The cap closes the live top of an outdoor porcelain bushing and carries an arcing horn. Use the porcelain's top face as datum.

The porcelain neck is 40 mm across there, with a 90° gasket seat of 33 mm mouth. An M12 stem rises on the axis; its thread starts 12 mm up. A rubber ring round the stem, 30 mm across and 14 mm high when free, must be squeezed by a matching seat whose mouth stops 2 mm above the porcelain. An M12 nut on top presses with about 5.4 kN. The next part on the stem starts at 52 mm, and the nut is 10.8 mm high.

The horn is a 6 mm rod with an M6 thread. Its lock nut bears 26 mm from the axis and 9 mm up, with the rod pointing outward and 5° down. A bird may load its tip with 10 N, 114 mm out. Rain must stay off the seal. We build 20,000 a year.

Squeezing the ring, shedding rain and holding the horn can all go into one brass forging. It is tinned against the weather and for contact.

The dome is 51 mm across and 24 mm high, so the nut has 8 mm of thread below it for take-up. Its skirt hangs 4 mm below the porcelain's top and keeps driven rain off the joint. The forging parts at the rim, with draft on skirt and boss. The 90° seat and the 12.5 mm stem hole are turned, since forged faces would not seal.

The boss is 13 mm wide. Its face is milled square to the drooping horn, so the lock nut bears evenly. The M6 thread is 10 mm deep in a 12.5 mm blind hole, which stops short of the gasket seat and opens no leak path. The hole slopes down toward its mouth, so water drains out.

The part in CadQuery (millimetres):

```python
"""Cap, with z = 0 at its rim, 4 mm below the porcelain's top face."""

from math import radians, tan
import cadquery as cq

PITCH = {6: 1, 8: 1.25, 10: 1.5, 12: 1.75}
FORGE_DRAFT = 5
SEAT_D = 33  # 90 degree gasket seats in porcelain and cap
CAP_D = 51
CAP_H = 24
CAP_TOP_D = 24
DOME_H = 20.5
SKIRT_T, SKIRT_H, CAP_HOLE = 2.5, 6, 12.5
BOSS_X, BOSS_Z, BOSS_W = 26, 13, 13
BOSS_TAP_DEPTH, BOSS_DRILL_DEPTH = 10, 12.5
HORN_D = 6
HORN_DROOP = 5


def slope(angle):
    return tan(radians(angle))


def drill_point(d):
    """The length of a 140 degree drill point."""
    return d / 2 * slope(20)


def drilled(d, depth, thread, thread_depth):
    """The room of a blind hole along -z, with its thread and its drill point."""
    return (
        cq.Workplane("XZ")
        .polyline([
            (0, 0), (thread / 2, 0), (thread / 2, -thread_depth), (d / 2, -thread_depth),
            (d / 2, -depth), (0, -depth - drill_point(d)),
        ])
        .close()
        .revolve(360, (0, 0, 0), (0, 1, 0))
    )


BOSS_FACE = cq.Plane((BOSS_X, 0, BOSS_Z), xDir=(slope(HORN_DROOP), 0, 1), normal=(1, 0, -slope(HORN_DROOP)))


def cap_forging():
    rim, top, inside = CAP_D / 2, CAP_TOP_D / 2, CAP_D / 2 - SKIRT_T
    outline = (
        cq.Workplane("XY")
        .moveTo(top + 1, DOME_H)
        .radiusArc((rim, 0), rim + 1)
        .lineTo(0, 0)
        .lineTo(0, CAP_H)
        .lineTo(top, CAP_H)
        .close()
        .val()
    )
    dome = (
        cq.Sketch()
        .face(outline)
        .vertices(cq.selectors.NearestToPointSelector((top + 1, DOME_H, 0)))
        .fillet(4)
    )
    cap = cq.Workplane("XZ").placeSketch(dome).revolve(360, (0, 0, 0), (0, 1, 0))

    crown = BOSS_Z + BOSS_W / 2
    foot = BOSS_W / 2 + crown * slope(FORGE_DRAFT)
    boss = (
        cq.Sketch()
        .polygon([(-foot, 0), (foot, 0), (BOSS_W / 2, crown), (-BOSS_W / 2, crown), (-foot, 0)])
        .vertices(">Y")
        .fillet(7)
    )
    cap = cap.union(cq.Workplane("YZ").placeSketch(boss).extrude(BOSS_X + 4))

    skirt = (
        cq.Sketch()
        .polygon([(0, 0), (inside, 0), (inside - 1, SKIRT_H), (0, SKIRT_H), (0, 0)])
        .vertices(cq.selectors.NearestToPointSelector((inside - 1, SKIRT_H, 0)))
        .fillet(2)
    )
    return cap.cut(cq.Workplane("XZ").placeSketch(skirt).revolve(360, (0, 0, 0), (0, 1, 0)))


seat = (
    cq.Workplane("XZ")
    .polyline([
        (0, SKIRT_H), (SEAT_D / 2, SKIRT_H), (CAP_HOLE / 2, SKIRT_H + (SEAT_D - CAP_HOLE) / 2),
        (CAP_HOLE / 2, CAP_H), (0, CAP_H),
    ])
    .close()
    .revolve(360, (0, 0, 0), (0, 1, 0))
)
tapped = drilled(HORN_D - PITCH[HORN_D], BOSS_DRILL_DEPTH, HORN_D, BOSS_TAP_DEPTH)

result = (
    cap_forging()
    .cut(cq.Workplane(BOSS_FACE).rect(2 * CAP_D, 2 * CAP_D).extrude(10))
    .cut(seat)
    .cut(cq.Workplane(obj=tapped.val().moved(BOSS_FACE.location)))
)
```
